- The coloured upper back of a hotel robot. It covers the cabin's frame, a fan and cables.
- Datum: x from the centreline, y rearward from the wheel axis, z from the floor.
- Above, the head's underside is at z 903.5 and overhangs to y 232 in the middle.
- Below, a ledge at z 482 falls 3 mm toward the rear. It will be cut to fit round this piece, and no gap may show there. It belongs to the tail cover, which comes off rearward before this piece does.
- The side panels end at y −45. A tab on each goes on to y −14, with screw heads out to x ±219.2.
- Frame fixings: M4 threads in a face at y 163, at x ±75, z 649.5 and 877.
- Plugs and cables behind the frame reach y 190 within x ±90.
- Wiped daily, bumped by trolleys.
- Technicians remove it from behind. 2,000 a year.

It must pull straight back over frame and cables, and that is also the direction in which a mould opens. So one 3 mm PC-ABS shell, drawn along y, does the job. Its sides lean 0.6 degrees for release.

The shell is 448 mm wide at its front edges and reaches y 210, which leaves the cables their room. Its rear corners have a 170 mm radius, well inside the head's overhang. The inner side faces at x 221 clear the side panels' screw heads.

The frame's threads lie 47 mm inside the back, so four tapered wells lead in to seats 2.5 mm thick. Short screws then clamp the shell directly on the frame, and a driver reaches them from behind.

The lower edge leans 3 degrees, because cavity and core shut on each other there. It starts 23 mm below the ledge at the front and is still about 7 mm below it at the rear, so the lean stays hidden. The upper edge shows, and has only 0.6 degrees. Cavity and core would shut on each other there too, and at that lean they would rub, wear and let flash through. At 3 degrees the edge would fall 13 mm and leave a 15 mm gap under the head. So a slide in the mould, drawn upward, forms this edge. It lifts off as the mould opens, so nothing rubs, and the gap under the head grows only from 1.5 mm at the front to about 4 mm at the rear. The slide makes the mould larger and dearer, and its parting line runs along the edge's outer corner, under the overhang.

The tail cover's designer is asked to cut the ledge 0.6 mm clear of this shell, which runs on below the ledge and so backs the joint all round.

CAD program (build123d, mm):

```python
"""Rear shell."""

import math
from functools import cache
from build123d import *

HALF = 230
WALL, SEAM = 3, 3
DRAFT = 1
DEEP_DRAFT = 0.6
SHUT_OFF = 3  # lean of an edge along which cavity and core shut on each other
MID_SEAM = 631
TOP_SEAM = 902
SIDE_END = -45
LEDGE_Z = 482
BACK_HALF, BACK_Y, BACK_R = 224, 210, 170  # orange rear shell
BACK_LAP = 23
DOOR_PLAY = 1
PLATE_T = 3
FLOOR_Z = 369  # top of the floor plate; the top plate is its image about the middle seam, raised by the doors' end play
TOP_Z, MID_Z = 2 * MID_SEAM - FLOOR_Z + DOOR_PLAY, MID_SEAM + PLATE_T / 2
PLATE_REAR = 163
FLANGE_HOLE = 17
SHELL_SCREW_X = 75
M4_CLEAR = 4.5
UP = (Align.CENTER, Align.CENTER, Align.MIN)
CUT = Mode.SUBTRACT


def lean(length, angle=DRAFT):
    return length * math.tan(math.radians(angle))


def both(points):
    """Each point on the right, then its image on the left."""
    return [(side * p[0], *p[1:]) for p in points for side in (1, -1)]


def facing(at, way):
    """A plane whose normal points that way; its x lies along the robot's x, or along y if the normal does."""
    return Plane(at, (0, way[0], 0) if way[0] else (1, 0, 0), way)


def across(y):
    """The upright plane at y that looks forward: x to the right, z up."""
    return Plane.XZ.offset(-y)


def rounded(corners):
    """A polygon through (x, y, radius)."""
    with BuildSketch() as outline:
        with BuildLine():
            Polyline([c[:2] for c in corners], close=True)
        make_face()
        for x, y, radius in corners:
            if radius:
                fillet(outline.vertices().sort_by_distance((x, y, 0))[0], radius)
    return outline.sketch


def symmetric(right):
    return rounded([*right, *[(-x, y, r) for x, y, r in reversed(right)]])


def pegs(plane, points, d, length, taper=0, mode=Mode.ADD):
    """Round bosses or pockets that start on a plane; a negative taper widens them."""
    with Locations(*[plane.location * Pos(*p) for p in points]):
        if taper:
            Cone(d / 2, d / 2 - lean(length, taper), length, align=UP, mode=mode)
        else:
            Cylinder(d / 2, length, align=UP, mode=mode)


def back_plan(inset, front):
    half = BACK_HALF - inset
    return symmetric([(half + lean(SIDE_END - front, DEEP_DRAFT), front, 0), (half - lean(BACK_Y - inset - SIDE_END, DEEP_DRAFT), BACK_Y - inset, BACK_R - inset)])


@cache
def back_body(inset):
    with BuildPart() as body:
        with BuildSketch(Plane.XY.offset(LEDGE_Z - 30)):
            add(back_plan(inset, SIDE_END - 10))
        extrude(amount=TOP_SEAM - LEDGE_Z + 40)
    return body.part


def back_bounds():
    """The rear shell seen from the side: a slide in the mould forms its upper edge, and its lower edge leans inside the tail cover."""
    front, rear, top, low = SIDE_END + SEAM / 2, BACK_Y + 10, TOP_SEAM, LEDGE_Z - BACK_LAP
    with BuildPart() as bounds:
        with BuildSketch(Plane.YZ):
            Polygon((front, low), (rear, low + lean(rear - front, SHUT_OFF)), (rear, top - lean(rear - front, DEEP_DRAFT)), (front, top), align=None)
        extrude(amount=HALF + 10, both=True)
    return bounds.part


BACK_WELLS = both([(SHELL_SCREW_X, MID_Z + FLANGE_HOLE), (SHELL_SCREW_X, TOP_Z - FLANGE_HOLE)])
WELL_D, WELL_T = 15, 2.5  # sunk screw seats in the back


def wells(points, inset):
    with BuildPart() as cones:
        pegs(facing((0, PLATE_REAR + inset, 0), (0, 1, 0)), [(x, -z) for x, z in points], WELL_D - 2 * inset, 90, -DRAFT)
    return cones.part


def room_behind(body, points, inset=0):
    """The hollow of a rear cover, less its screw wells."""
    with BuildPart() as room:
        add(body)
        add(wells(points, inset), mode=CUT)
    return room.part


with BuildPart() as shell:
    add(back_body(0))
    add(room_behind(back_body(WALL), BACK_WELLS), mode=CUT)
    add(back_bounds(), mode=Mode.INTERSECT)
    add(wells(BACK_WELLS, WELL_T), mode=CUT)
    pegs(across(PLATE_REAR + WALL), BACK_WELLS, M4_CLEAR, 2 * WALL, mode=CUT)

result = shell.part
```
